While a looper bar slides to and fro, it must also rock by 2.8 degrees each way, once per turn of the main shaft. The bar lies parallel to the shaft, 24.5 mm from it, and has a fork that holds a bronze ring with an 18 mm bore. This part sits on the plain 12 mm shaft and moves the ring. The ring is 12.2 mm wide and travels 28.4 mm lengthwise with the bar. Its near end starts 0.9 mm from the face of a bearing boss, and beyond the boss 120 mm of shaft is free. The rocking takes about 30 N at the highest speed, 5,500 a minute. Its angle on the shaft is set at assembly. Oil splash reaches it. Quantity: 300 a year.

Rocking 2.8 degrees at 24.5 mm means 1.2 mm of throw. The ring also slides, so I make the eccentric a long sleeve on which the ring both turns and travels. Nothing else has to follow the bar.

The ring sweeps 12.2 + 28.4 = 40.6 mm. The sleeve is 51 mm long, which leaves room for an M4 set screw 46 mm from the boss end, just past the ring's furthest point. The screw goes through the thick side, where there is 4.2 mm of thread. The thin side still has 1.8 mm of wall.

The drive torque is only 30 N × 1.2 mm = 0.04 N·m. One screw on the round shaft holds that, and lets the fitter set the angle freely.

It is hardened shaft steel, drilled and tapped soft, then ground to 17.96 mm for the ring. The 12 mm bore is parallel to the outside and 1.2 mm off centre.

The model, in CadQuery:

```python
"""Avoid eccentric."""

import cadquery as cq

RUN = 0.04
SHAFT = 12
AVOID = 1.2
AVOID_D = 18


def pin(d, length, edge=0.4):
    """Both ends are chamfered."""
    return cq.Workplane("XY").circle(d / 2).extrude(length).faces("<Z or >Z").edges().chamfer(edge)


def eccentric(outer, throw, length):
    """Its bore lies at -x."""
    bore = cq.Workplane("XY").center(-throw, 0).circle(SHAFT / 2).extrude(length)
    return pin(outer, length).cut(bore)


def eccentric_screw(outer, throw, z, d=4):
    """For a set screw as long as it is thick, through a wall to the shaft in a bore along z."""
    wall = (outer - SHAFT) / 2 + throw
    return cq.Workplane("YZ", origin=(outer / 2, 0, z)).circle(d / 2).extrude(-(wall + d / 4))


result = eccentric(AVOID_D - RUN, AVOID, 51).cut(eccentric_screw(AVOID_D, AVOID, 46))
```
